Job: a removable lid over the service window in the side of a grab's frame. Behind it are a hydraulic cylinder and its hoses, which a mechanic must reach with ordinary spanners.

Taking the window's centre as datum:
- the window is 180 mm wide and 104 mm high, with 40 mm corner radii, in a flat vertical plate
- two tapped M8 holes lie on the horizontal centre line, 114 mm either side
- the frame's top plate overhangs from 75 mm above the centre
- within 140 mm of the centre either way, moving jaw plates come up to 72 mm below it, 11 mm out from the frame's side

No working load; thrown grit, small rubble and rain. We fit two to a grab, so 400 a year.

A flat plate is enough, since the surface behind it is flat and there is no working load. It is laser cut from 3 mm S235 and powder coated.

The size is 256 × 134 mm. That laps the window by 15 mm above and below and 38 mm at the ends, where the bolts need the width. Half the height is 67 mm, which leaves 5 mm to the moving jaw plates and 8 mm to the top plate.

Two 9 mm holes at ±114 mm take the M8 bolts, with 1 mm of clearance for the tapped holes' position in a welded frame. The corners are rounded to 15 mm.

The part in FreeCAD (millimetres):

```python
"""Frame cover."""

import FreeCAD as App
import Part
from FreeCAD import Vector

A, B = -1, 1
SIDES = (A, B)
CLEAR = {6: 6.6, 8: 9, 10: 11, 12: 13.5, 16: 17.5}  # ISO 273
FRAME_COVER = (256, 134)
FRAME_COVER_T = 3
FRAME_COVER_R = 15
FRAME_COVER_BOLT = 114


def slab(width, height, thickness, radius):
    corner = Vector(-width / 2, -height / 2, -thickness / 2)
    box = Part.makeBox(width, height, thickness, corner)
    uprights = [
        e for e in box.Edges
        if e.BoundBox.ZLength > thickness / 2
    ]
    return box.makeFillet(radius, uprights)


thickness = FRAME_COVER_T
holes = [(CLEAR[8], [(side * FRAME_COVER_BOLT, 0) for side in SIDES])]

part = slab(*FRAME_COVER, thickness, FRAME_COVER_R)
for diameter, places in holes:
    for x, y in places:
        part = part.cut(Part.makeCylinder(diameter / 2, thickness + 2, Vector(x, y, -thickness / 2 - 1)))

result = part
Part.show(result)
```
